The hollow tail of a robot's cowl is open below and must be closed against dust and fingers. The opening lies in one sloping plane; measure in it from a point on the middle line, with rearward as minus. The cowl's inner walls stand 204 mm either side at the front and curve round to −199 mm at the back, where a narrow spine runs on to −241 mm. The torso's back rises through the same plane as an oval, reaching −75 mm on the middle line and 126 mm either side at −6 mm. The cover ends at −6 mm, because from −3 mm forward a safety strip on each wall stands in to 200 mm. The opening runs on to the legs, which swing back as far as +29 mm. Four bosses for 2.9 mm tapping screws end 2.5 mm above the plane, at −215 mm, 26 mm either side, and at −75 mm, 172 mm either side. Apart from screw heads, nothing may hang below the plane. It comes off whenever the rear of the torso is opened, and carries only its own weight. We need ten a year.

Since the opening is flat, a flat sheet closes it. I laser-cut it from 2 mm white ABS, which needs no paint and no tool. Against bosses that end 2.5 mm up, 2 mm of sheet sits 0.5 mm inside the hem, so its cut edge doesn't show from the side.

The outline follows the cowl's inner wall 2 mm inside it, and the spine's 1 mm inside. That gap takes up the cowl's tolerances, and lets the sheet drop out without prising.

Round the torso the sheet is cut to an oval that passes −80 mm on the middle line and about 131 mm either side at the front edge. It therefore clears the torso by 3 to 5 mm all round and never touches it. The oval's half-length is 192 mm: with 202 mm the gap would grow to 15 mm on the middle line, where a finger and dust get in. A soft foam strip, 10 mm wide and 5 mm thick, is stuck on the upper face along the oval and the walls, overhanging the edge by 5 mm at the torso, to keep out the dust, but by only 2 mm at the walls, so that the sheet still drops out.

Ahead of the front edge a hole about 35 mm long and 65 mm wide stays open on each side, up to the leg, and lets in fingers and dust. The sheet itself can't run on, or the leg could crush a finger against its edge. A flap of soft 2 mm rubber is therefore stuck on the upper face of each wing, under the ends of the foam, reaching 30 mm ahead of the edge, from 5 mm beside the torso out to 198 mm. At 50 Shore A it sags by about 1.5 mm, of the 2.5 mm that it has below it, so it stays above the plane, and ends 5 mm short of the leg at its rearmost. With the leg fully forward that gap grows to 16 mm: a finger can still get in, but the flap gives way and doesn't crush it. Some dust still gets in past the flap's edges.

Four 3.4 mm holes take the screws. Two hold the narrow rear end and two the wide wings, whose front ends run on free for 69 mm and carry only their own weight and the flap's.

The model, in build123d, is the sheet alone, without the foam strip and the flaps:

```python
"""Tail cover. Closes the tail from below, round the back of the torso.

Drawn from the brief's point, with the sheet's underside on z = 0, which sits 0.5 above the sloping plane.
TAIL_PLAN and TAIL_PANEL_X are measured level, from 107 in front of that point.
A foam strip and two rubber flaps are stuck on the sheet's upper face.
"""

import math
from build123d import *

WALL = 3
CLEAR = {3: 3.4, 4: 4.5, 5: 5.5, 6: 6.6}  # clearance holes
COWL_HALF = 207
TAIL_PLAN = [(-150, COWL_HALF), (-194, 200), (-228, 176), (-258, 141), (-281, 101), (-294, 62), (-299, 30), (-300, 0)]  # the wings, at the hem
TAIL_HEM, TAIL_SLOPE = (-107, 533), 17.7
TAIL_PANEL_X = (-340, -213)
TAIL_PANEL_HALF = (38, 62)
TAIL_COVER_SCREWS = [(x, side * y) for x, y in ((-215, 26), (-75, 172)) for side in (-1, 1)]  # along the hem
TAIL_COVER_T = 2


def cos(a):
    return math.cos(math.radians(a))


CUT = Mode.SUBTRACT


def outline(points):
    """A face through (x, y) or (x, y, corner radius)."""
    with BuildSketch() as sketch:
        Polygon(*[p[:2] for p in points], align=None)
        for p in points:
            if len(p) > 2:
                fillet(sketch.vertices().sort_by_distance(p[:2])[0], p[2])
    face = sketch.face()
    return face if face.normal_at().Z > 0 else -face


def tail_line(inset):
    """The tail's outline from the left side round to the right, moved inward."""
    line = [Vector(p) for p in TAIL_PLAN] + [Vector(x, -y) for x, y in TAIL_PLAN[-2::-1]]
    ways = [Vector(-1, 0), *((b - a).normalized() for a, b in zip(line, line[2:])), Vector(1, 0)]
    return [p + Vector(-way.Y, way.X) * inset for p, way in zip(line, ways)]


def u_turn(line, step):
    """A curve through points that leaves along x and comes back along x."""
    return Edge.make_spline(line, [Vector(step, 0), Vector(-step, 0)], parameters=list(range(len(line))), scale=False)


TAIL_STEP = TAIL_PLAN[0][0] - TAIL_PLAN[1][0]


def spine_plan(inset):
    """The tail's spine and the panel that caps it."""
    (rear, front), (narrow, wide) = TAIL_PANEL_X, TAIL_PANEL_HALF
    half = [(rear + inset, narrow - inset, 16 - inset), (front - inset, wide - inset, 18 - inset)]
    return [*half, *[(x, -y, r) for x, y, r in half[::-1]]]


with BuildPart() as piece:
    with BuildSketch():
        with BuildLine():
            edge = [((p.X - TAIL_HEM[0]) / cos(TAIL_SLOPE), p.Y) for p in tail_line(WALL + 2)]
            add(u_turn([Vector(p) for p in edge], -TAIL_STEP))
            Polyline(edge[-1], (-6, edge[-1][1]), (-6, edge[0][1]), edge[0])
        make_face()
        add(outline([((x - TAIL_HEM[0]) / cos(TAIL_SLOPE), y, r) for x, y, r in spine_plan(WALL + 1)]))
        with Locations((112, 0)):
            Ellipse(192, 166, mode=CUT)  # 3 to 5 clear of the torso
        with Locations(*TAIL_COVER_SCREWS):
            Circle(CLEAR[3] / 2, mode=CUT)
    extrude(amount=TAIL_COVER_T)

result = piece.part
```
